The rear hub of a camera car holds a wheel's two bearings between an upper link and a lower arm. The origin is the centre of the drive joint, x points outward and z up.

The bearings are 24 mm outside and 6 mm wide, and start at x 11 and x 31. The lower arm's 6 mm pin runs fore and aft at x -9, z -26, in a fork 28.4 mm wide. The upper link's eye, 12 mm wide with a 5.2 mm hole, is at x 6, z 36. A rubber boot 24.1 mm across turns round the joint and leans up to about 15° towards the inside. The wheel's centre is at x 42; a kerb strike puts 300 N there. It works in spray, and 200 are needed a year.

The bores run along x and the hinge and fork along y, so a mould would need several slides for 200 pieces a year. I sinter it in PA12 and machine only what has to fit.

A 31 mm barrel holds the bearings. Their centres are 20 mm apart and the wheel sits 8 mm outside the outer one, which therefore takes 300 x 28 / 20 = 420 N. The seats are bored to 23.91 mm for a press fit in nylon and leave a 3.5 mm wall. Between them a rib with a 20 mm bore gives both bearings a shoulder.

The body is 28 mm wide to fill the lower fork, with a 6.2 mm hole for the pin. On top, two ears leave 12.4 mm for the link's eye. Their 4 mm holes let an M5 screw form its own thread.

The boot gets a 24.9 mm bore, which flares to 27.6 mm at the inner face, where the boot leans out.

CAD program (FreeCAD, mm):

```python
"""Upright."""

import math

import FreeCAD as App
import Part
from FreeCAD import Vector

X = Vector(1, 0, 0)
Y = Vector(0, 1, 0)
RUNNING = 0.2
PILOT = {3: 2.4, 4: 3.2, 5: 4.0}  # for screws that form their own thread in nylon
LEAD_IN = 0.5
WHEEL_Z = 82
KING_X = 174  # outer drive joint, from the car's middle
LOWER_OUT = (165, 56)
UPPER_OUT = (180, 118)
B6901 = (12, 24, 6)
END_FLOAT = 0.1  # a seat is so much deeper than its bearing is wide
HUB_BORE = B6901[1] - 0.09
PIN_D = 6
HUB_HALF, HUB_R, HUB_END, HUB_SEATS = 14, 15.5, 37, (11, 31)
CARRIER = [(8, -34, 4), (-15, -34, 6), (-31, -16, 8), (-31, 18, 10), (-18, 26.5, 8), (8, 26.5)]
UPRIGHT = [(0, -34, 6), (-16, -34, 6), (-16, -22, 4), (-11, -14), (-11, 14), (-4, 26.5), (13, 26.5), (20, 10), (20, -10)]
UPRIGHT_BACK, UPRIGHT_FLARE = -12, [(13.8, 0), (12.2, 6)]  # its inner face, and the flared mouth there: room for the boot at full droop
LOWER_EYE, UPPER_EYE = (LOWER_OUT[0] - KING_X, LOWER_OUT[1] - WHEEL_Z), (UPPER_OUT[0] - KING_X, UPPER_OUT[1] - WHEEL_Z)
LINK_WIDE = 12


def outline(points, y):
    """A face through the points, across y; a third number rounds that corner."""
    corners = [Vector(p[0], y, p[1]) for p in points]
    edges, ends = [], []
    for i, p in enumerate(points):
        corner = corners[i]
        if len(p) < 3:
            ends.append((corner, corner))
            continue
        radius = p[2]
        back = (corners[i - 1] - corner).normalize()
        ahead = (corners[(i + 1) % len(corners)] - corner).normalize()
        half = back.getAngle(ahead) / 2
        reach = radius / math.tan(half)
        middle = corner + (back + ahead).normalize() * (radius / math.sin(half) - radius)
        ends.append((corner + back * reach, corner + ahead * reach, middle))
    for a, b in zip(ends, ends[1:] + ends[:1]):
        if len(a) == 3:
            edges.append(Part.Arc(a[0], a[2], a[1]).toShape())
        edges.append(Part.LineSegment(a[1], b[0]).toShape())
    return Part.Face(Part.Wire(edges))


def plate(points):
    """The outline, as thick as the hub's flat sides are apart."""
    return outline(points, -HUB_HALF).extrude(Y * (2 * HUB_HALF))


def post(at, along, d, length):
    """A round boss, or the cutter for a flat-bottomed hole."""
    return Part.makeCylinder(d / 2, length, Vector(*at), along)


def seat(at, along, d, depth):
    """The cutter for a bore with a lead-in chamfer."""
    start = Vector(*at)
    lead_in = Part.makeCone(d / 2 + LEAD_IN, d / 2, LEAD_IN, start, along)
    bore = Part.makeCylinder(d / 2, depth - LEAD_IN, start + along * LEAD_IN, along)
    return lead_in.fuse(bore)


def block(xs, ys, zs):
    """A box between two values on each axis."""
    return Part.makeBox(xs[1] - xs[0], ys[1] - ys[0], zs[1] - zs[0], Vector(xs[0], ys[0], zs[0]))


def hub_bores():
    """Seats for two 6901, with the rib between them, along x."""
    return [
        post((-20, 0, 0), X, HUB_BORE + 2 * LEAD_IN, 20 + HUB_SEATS[0] - LEAD_IN),
        seat((HUB_SEATS[0] - LEAD_IN, 0, 0), X, HUB_BORE, B6901[2] + LEAD_IN),
        seat((HUB_END, 0, 0), Vector(-1, 0, 0), HUB_BORE, B6901[2] + END_FLOAT),
        post((0, 0, 0), X, B6901[1] - 4, HUB_END),
    ]


def link_ears(body):
    """The fork for the upper link's eye."""
    x, z = UPPER_EYE
    ears = plate([(x - 11, 24), (x + 2, 20), (x + 7, z - 6, 4), (x + 7, z + 7, 6.5), (x - 7, z + 7, 6)])
    body = body.fuse(ears).removeSplitter()
    body = body.cut(block((x - 20, x + 20), (-LINK_WIDE / 2 - 0.2, LINK_WIDE / 2 + 0.2), (CARRIER[-1][1], z + 10)))
    return body.cut(post((x, -HUB_HALF, z), Y, PILOT[5], 2 * HUB_HALF))


upright = plate(UPRIGHT)
upright = upright.fuse(post((UPRIGHT_BACK, 0, 0), X, 2 * HUB_R, HUB_END - UPRIGHT_BACK)).removeSplitter()
upright = link_ears(upright)
for cutter in hub_bores():
    upright = upright.cut(cutter)
flare = Part.makeCone(UPRIGHT_FLARE[0][0], UPRIGHT_FLARE[1][0], UPRIGHT_FLARE[1][1], Vector(UPRIGHT_BACK, 0, 0), X)
upright = upright.cut(flare)
hinge_hole = post((LOWER_EYE[0], -HUB_HALF, LOWER_EYE[1]), Y, PIN_D + RUNNING, 2 * HUB_HALF + 1)
upright = upright.cut(hinge_hole)

result = upright.removeSplitter()
Part.show(result)
```
